A 150 W xenon arc lights our spectrophotometer. It stands in a ventilated house with a fan on its left wall. We need a part that stops the arc's direct light from leaving through the fan, and stops the fan from blowing straight at the bulb.

Measure from the lamp's upright axis and the top of the 8 mm aluminium bench, which can be threaded from above. The arc is 106 mm up. The wall's inner face is 43 mm left of the axis, and its fan opening is 76 mm across, centred 95 mm up. The bulb is 20 mm across; its socket is 24 mm across and reaches 52 mm up. Nuts on the wall begin 31.8 mm either side of the fan's centre line.

The house is lowered over this part once it is fixed. An estimated 22 m³/h of air must still get past. It carries only its own weight. We build 300 instruments a year, with one in each.

The fan opening has to lie wholly in shadow while air still gets round. I use an upright sheet 50 mm wide with its near face 25 mm from the arc. At the wall its shadow reaches 25 x 43/25 = 43 mm either side, and the opening needs 38. The top edge is 126 mm up, 20 above the arc, so the shadow rises to 106 + 20 x 43/25 = 140 mm, past the opening's top at 133. Air passes both sides and over the top.

It is laser cut from 2 mm aluminium, which stands the lamp's heat, and bent once at a 2 mm radius. Black anodising absorbs light that bare metal would throw back. The foot points away from the lamp, which leaves 13 mm between upright and socket. It ends 2.5 mm short of the wall, so the house can come down past it. Two 4.5 mm holes take M4 screws into the bench.

CAD program (FreeCAD, mm):

```python
"""Lamp baffle. Keeps the arc's light from the fan, and the fan's draught from the arc.

The origin is on the bench top, 29 mm left of the lamp's axis; y points to the lamp and z up.
"""

import math

import FreeCAD as App
import Part
from FreeCAD import Vector

BOTH = (-1, 1)

SHEET = 2
BAFFLE_FEET = [Vector(s * 15, -6.5, 0) for s in BOTH]


def bend(r):
    """A quarter turn from the foot up into the flange, about the bend's centre."""
    centre = Vector(-25, 0, 2 * SHEET)
    middle = Vector(0, r * math.sin(math.pi / 4), -r * math.cos(math.pi / 4))
    return Part.Arc(centre + Vector(0, 0, -r), centre + middle, centre + Vector(0, r, 0)).toShape()


def line(y0, z0, y1, z1):
    return Part.LineSegment(Vector(-25, y0, z0), Vector(-25, y1, z1)).toShape()


top = 2 * SHEET + 122
outline = Part.Wire([
    line(-11.5, 0, 0, 0),
    bend(2 * SHEET),
    line(2 * SHEET, 2 * SHEET, 2 * SHEET, top),
    line(2 * SHEET, top, SHEET, top),
    line(SHEET, top, SHEET, 2 * SHEET),
    bend(SHEET),
    line(0, SHEET, -11.5, SHEET),
    line(-11.5, SHEET, -11.5, 0),
])
baffle = Part.Face(outline).extrude(Vector(50, 0, 0))

for foot in BAFFLE_FEET:
    baffle = baffle.cut(Part.makeCylinder(4.5 / 2, SHEET + 2, foot - Vector(0, 0, 1)))

result = baffle
Part.show(result)
```
